Inner cover of a robot's shoulder: it hides the lift servo between chest and upper arm. Origin where the shoulder's axes cross; x outward, z up.
- It turns with the servo about x, from -30 to 100 degrees, in a 78 mm hole in the chest's wall at x = -55.
- Two M3 threads in the servo's underside, at x = -35, y = ±8, z = -15.
- Servo, bracket and screw heads fill a circle of 33 mm radius about x.
- The upper arm's shell turns round the cap; inside it is a ball of 45.5 mm radius above its centre and a tube about as wide below. Toward the chest it is cut open for the neck, and with the arm down its rim stays 14 mm under the neck.
- The arm's fork, 36 mm wide, swings in the xz plane from 4 to 55 degrees off hanging, driven with up to 7.5 N m.
- A plug on top of the servo, at z = 22, is pulled outward by two fingers.
- No load but touch. 200 a year, white.

Two coverings meet here, so the shape is a ball with a neck. The ball has a 44.5 mm radius and runs 1 mm inside the upper arm's shell, closing the joint from above at every angle. The neck is 72 mm across, which leaves 3 mm round it in the chest's hole. It reaches 62 mm from the ball's centre and so ends 7 mm inside the chest's outer face.

It is sintered in PA12 and painted: the hollow ball with its inner boss could not be formed in one piece. The wall is 2 mm, as it carries only itself and one end of a rubber gaiter, and leaves 1 mm round the bracket.

A 39 mm slot clears the fork by 1.5 mm on each side. It starts 2 degrees off hanging and runs on to 45 degrees above level, far beyond the arm's travel, to let two fingers reach the plug.

Below, the slot leaves the armpit open: 39 mm between its edge and the shell's rim with the arm at 55 degrees. Uncovered, it lets fingers in, and the sinking fork closes to 2.5 mm on the slot's edge; 7.5 N m on a lever of 28 mm press with 270 N, where a hand may take 140 N. So a pleated gaiter closes the armpit. It hooks over the shell's rim and is asked of the upper arm's designer: neoprene 1 mm thick, in five pleats, 14 mm long when folded and 64 mm when drawn out. It is moulded folded and so pulls itself taut. When the fork's gap is down to 12 mm, a finger's width, the rubber runs about 16 mm away from the slot's edge in the middle, but under 10 mm at the fork's two legs, 28 mm to either side, where the pinch is. A finger pushed hard can press it in that far. The gaiter is not made yet: until it is fitted, and keeps a 12 mm test finger out of the pinch, the arm must not run near people.

The gaiter's other end is a ring, bonded into a groove round the neck at x = -44, 8 mm clear of the chest's wall. The groove is 6 mm wide and 0.8 mm deep, leaves 1.2 mm of nylon and is kept free of paint for the glue.

A boss under the servo takes the two screws, with 3 mm of nylon beneath heads sunk in 6.3 mm counterbores.

CAD program (CadQuery, mm):

```python
"""Shoulder cap."""

import math
import cadquery as cq

FAR = 2000
CLEARANCE = {2: 2.4, 2.5: 2.9, 3: 3.4, 4: 4.5, 5: 5.5, 6: 6.6, 8: 9}  # ISO 273 medium
CAP_HEAD = {2: (3.8, 1.5), 2.5: (4.5, 2), 3: (5.5, 2.5), 4: (7, 3), 5: (8.5, 4)}  # ISO 4762: head, key
M2_WASHER = (2.2, 5, 0.3)

LARGE_WIDTH = 30
LARGE_SCREW = 3
LARGE_ROWS = (24, 46)  # of tapped holes in both faces, from the axis
LARGE_SIDE_PITCH = 16  # of the two tapped holes in each side
LARGE_SIDE_ROW = sum(LARGE_ROWS) / 2

ARM_YOKE_W = 36
CAP_R, CAP_WALL, CAP_NECK_D, CAP_NECK_L = 44.5, 2, 72, 62
LIFT_RANGE = (4, 55)
GAITER_X, GAITER_W, GAITER_DEPTH = -44, 6, 0.8  # groove round the neck for the gaiter that closes the armpit; not painted


def swept_bar(half, first, last, reach=80):
    """The room that a round-ended bar needs as it swings about the origin between two directions, in degrees from +x."""
    a, b = (cq.Vector(math.cos(math.radians(t)), math.sin(math.radians(t)), 0) for t in (first, last))
    p, q = cq.Vector(a.y, -a.x, 0) * half, cq.Vector(-b.y, b.x, 0) * half
    middle = (a + b).normalized()
    p_far, tip, q_far = p + a * reach, middle * (1.5 * reach), q + b * reach
    back = middle * -half
    return (
        cq.Workplane("XZ")
        .moveTo(p.x, p.y)
        .lineTo(p_far.x, p_far.y)
        .lineTo(tip.x, tip.y)
        .lineTo(q_far.x, q_far.y)
        .lineTo(q.x, q.y)
        .threePointArc((back.x, back.y), (p.x, p.y))
        .close()
        .extrude(FAR / 2, both=True)
    )


def ball_with_neck(radius, neck, length):
    """A ball about the origin with a neck along -x."""
    root = math.sqrt(radius**2 - neck**2)
    return (
        cq.Workplane("XZ")
        .moveTo(radius, 0)
        .threePointArc((0, -radius), (-root, -neck))
        .lineTo(-length, -neck)
        .lineTo(-length, 0)
        .close()
        .revolve(360, (0, 0, 0), (1, 0, 0))
    )


CAP_SEAT = cq.Plane(origin=(-LARGE_SIDE_ROW, 0, -LARGE_WIDTH / 2), xDir=(0, 1, 0), normal=(0, 0, -1))

seat = cq.Workplane(CAP_SEAT).rect(27, 11).extrude(40).edges("|Z").fillet(4)
hollow = ball_with_neck(CAP_R - CAP_WALL, CAP_NECK_D / 2 - CAP_WALL, CAP_NECK_L + 1).cut(seat)

groove = (
    cq.Workplane("YZ", origin=(GAITER_X - GAITER_W / 2, 0, 0))
    .circle(CAP_NECK_D / 2 + 1)
    .circle(CAP_NECK_D / 2 - GAITER_DEPTH)
    .extrude(GAITER_W)
)

# Counterbored holes on the way to the servo's side holes
spots = [(side * LARGE_SIDE_PITCH / 2, 0) for side in (1, -1)]
head_d = max(CAP_HEAD[LARGE_SCREW][0], M2_WASHER[1]) + 0.8
screws = cq.Workplane(CAP_SEAT).pushPoints(spots).circle(CLEARANCE[LARGE_SCREW] / 2).extrude(3)
heads = cq.Workplane(CAP_SEAT).workplane(offset=3).pushPoints(spots).circle(head_d / 2).extrude(37)

result = (
    ball_with_neck(CAP_R, CAP_NECK_D / 2, CAP_NECK_L)
    .cut(hollow)
    .cut(swept_bar(ARM_YOKE_W / 2 + 1.5, LIFT_RANGE[0] - 92, 45))
    .cut(groove)
    .cut(screws)
    .cut(heads)
)
```
